A furnace hangs beside a lifting column on this arm. Datum: axis and top end of the column's shaft; x toward the furnace, z up, in mm.

- Shaft: 25 h6, with a flat 9 high at z −9, facing −y. Cables leave its bore through a bush 20.6 in diameter, 1 proud of the end.
- Furnace ring: 114 in diameter, axis at x 140, underside at z −1, M4 threads at x 97, y ±14.
- Below the ring a ribbed neck begins at x 109. The column's sleeve ends at z −27.
- A slip-on cover, 41 wide inside from x −15.5 to x 82, takes M3 screws in both sides at x 47, z −9.
- On top, at z 2: a cable clamp (M3 at x 38, y −14.5 and 9) and a connector (M2.5 at x 55, y −6.5 and 2.5).
- Load: at most 290 N at the ring's axis, when its seal sticks.
- It must not turn or slip on the shaft, yet come off for repair.
- 40 a year.

The arm must hold on the shaft and still come off, so it grips it with a slit clamp, an M5 screw and a set screw on the flat. It is milled from 6061-T6 bar on four sides. Only the tongue is painted: a coat of some 0.06 mm would fill the 0.05 mm at each side of the bar in the cover, and keep the bore off the shaft.

The bar is 20 mm high and 40.9 mm wide, a close fit in the cover. Its bore is 18 mm deep and ends in a 2 mm lip that rests on the shaft's end; the 21 mm opening in the lip lets bush and cables through. The lip's top stands 1 mm above the bush, and the cables could rub on a square edge there, where they turn toward their clamp. So the opening's upper edge, and the slit's upper edges that run on from it, are rounded to 1 mm, which reaches down to the level of the bush. The lip's two upright corners at the slit are rounded to 2 mm.

The slit runs from the bore and turns out to one side, which frees one jaw. It leaves 18.2 mm of bar on the other side. At the bore's edge 290 N × 127 mm gives 37 N m, and 37,000 / (18.2 × 20² / 6) = 30 MPa, far below the alloy's yield. Beside the shaft less is left: a 7.9 mm wall with the set screw's 5 mm hole. If it had to carry the whole 290 N × 140 mm = 40.6 N m, it would see 40,600 / (7.9 × (20³ − 5³) / (6 × 20)) = 78 MPa, still under a third of the yield of 276 MPa.

Toward the furnace the bar becomes a tongue 46 mm wide, with a 17 mm pad under the ring. It ends at x 103, 6 mm before the neck.

The part in CadQuery (millimetres):

```python
"""Arm. A slit clamp on the shaft, and a tongue under the seat ring. Only the tongue shows. z = 0 is its underside, 18 below the shaft's top end."""

import math
import cadquery as cq

UP = (0, 0, 1)
DOWN = (0, 0, -1)
RIGHT = (1, 0, 0)
FRONT = (0, -1, 0)
BACK = (0, 1, 0)
PITCH = {2: 0.4, 2.5: 0.45, 3: 0.5, 4: 0.7, 5: 0.8, 6: 1, 8: 1.25}  # ISO metric coarse
CLEAR = {2: 2.4, 2.5: 2.9, 3: 3.4, 4: 4.5, 5: 5.5, 6: 6.6}  # ISO 273 medium
COLUMN_XY = (-84, 112)
ARM_LENGTH = math.hypot(*COLUMN_XY)
SHAFT_D = 25
SHAFT_Z = (69, 419)
ARM_Z = 401
ARM_W = 46
ARM_X = (-18, 82)
ARM_WALL = 2.5
ARM_BAR_T, TONGUE_T, TONGUE_END = 20, 14, 103
ARM_COVER_SCREW, ARM_CLAMP_X, ARM_SCREW_Z = (47, 9), 19, 9
ARM_SCREWS = [(ARM_LENGTH - 43, y) for y in (-14, 14)]
TERMINAL_AT = (55, -2)
TERMINAL_PITCH = 9
CABLE_CLAMP_X = 38
CABLE_CLAMP_SCREWS = [(0, -14.5), (0, 9)]
SEAT_Z = 418


def about(centre, points):
    return [(centre[0] + u, centre[1] + v) for u, v in points]


TERMINAL_HOLES, CABLE_CLAMP_HOLES = about(TERMINAL_AT, [(0, -TERMINAL_PITCH / 2), (0, TERMINAL_PITCH / 2)]), about((CABLE_CLAMP_X, 0), CABLE_CLAMP_SCREWS)


def drill(place, way, d, deep):
    """A hole's solid below the place; way points out of the hole."""
    return cq.Workplane(cq.Plane(place, RIGHT, way)).circle(d / 2).extrude(-deep)


def tap(place, way, m, deep):
    """A blind thread's solid, with three pitches of tapping hole below it and the point of a 140 degree drill."""
    r, bottom = (m - PITCH[m]) / 2, deep + 3 * PITCH[m]
    tool = (
        cq.Workplane("XZ")
        .polyline([(0, 0), (m / 2, 0), (m / 2, -deep), (r, -deep), (r, -bottom), (0, -bottom - r * math.tan(math.radians(20)))])
        .close()
        .revolve(360, (0, 0, 0), (0, 1, 0))
    )
    return cq.Workplane(obj=tool.val().moved(cq.Plane(place, RIGHT, way).location))


(rear, front), half, t, pad = ARM_X, ARM_W / 2 - ARM_WALL - 0.05, ARM_BAR_T, SEAT_Z - ARM_Z
back = rear + ARM_WALL + 0.3

tongue = cq.Workplane("XY").box(TONGUE_END - front - 0.5, ARM_W, pad, centered=(False, True, False)).translate((front + 0.5, 0, 0))
part = (
    cq.Workplane("XY")
    .box(front + 0.5 - back, 2 * half, t, centered=(False, True, False))
    .translate((back, 0, 0))
    .edges("|Z and <X")
    .fillet(6)
    .union(tongue)
)
gap = cq.Workplane("XY").box(9, 2 * ARM_W, t, centered=(False, True, False)).translate((front - 3, 0, TONGUE_T))
part = part.cut(gap)

bore_r, bore_z = (SHAFT_D + 0.02) / 2, SHAFT_Z[1] - ARM_Z
bore = (
    cq.Workplane("XZ")
    .polyline([(0, 0), (bore_r + 0.5, 0), (bore_r, 0.5), (bore_r, bore_z), (0, bore_z)])
    .close()
    .revolve(360, (0, 0, 0), (0, 1, 0))
)
part = part.cut(bore)
part = part.cut(drill((0, 0, t), UP, SHAFT_D - 4, t))
part = part.cut(cq.Workplane("XY").center(16, 0).slot2D(32, 4.5).extrude(t))
part = part.cut(cq.Workplane("XY").center(29.75, 12).slot2D(28.5, 4.5, 90).extrude(t))
part = part.edges("|Z").edges(">Z").fillet(2)  # the lip's upright corners at the slit
part = (
    part.edges(">Z")
    .filter(lambda e: any(math.hypot(v.X, v.Y) < SHAFT_D / 2 for v in e.Vertices()))
    .fillet(1)
)  # the opening's upper edge, where the cables turn, and the slit's from there

part = part.cut(drill((ARM_CLAMP_X, half, ARM_SCREW_Z), BACK, CLEAR[5], half))
part = part.cut(drill((ARM_CLAMP_X, half, ARM_SCREW_Z), BACK, 10, 6))
part = part.cut(drill((ARM_CLAMP_X, 0, ARM_SCREW_Z), BACK, 5, 13))  # M5
part = part.cut(drill((ARM_CLAMP_X, 0, ARM_SCREW_Z), BACK, 5 - PITCH[5], half))
part = part.cut(drill((0, -half, ARM_SCREW_Z), FRONT, 5, half))  # M5
for s in (-1, 1):
    part = part.cut(tap((ARM_COVER_SCREW[0], s * half, ARM_COVER_SCREW[1]), (0, s, 0), 3, 7))
for x, y in TERMINAL_HOLES:
    part = part.cut(tap((x, y, t), UP, 2.5, 6))
for x, y in CABLE_CLAMP_HOLES:
    part = part.cut(tap((x, y, t), UP, 3, 9))
for x, y in ARM_SCREWS:  # tightened with the ring seated in the neck
    part = part.cut(drill((x, y, 0), DOWN, CLEAR[4], pad))
    part = part.cut(drill((x, y, 0), DOWN, 8, 5))

result = part
```
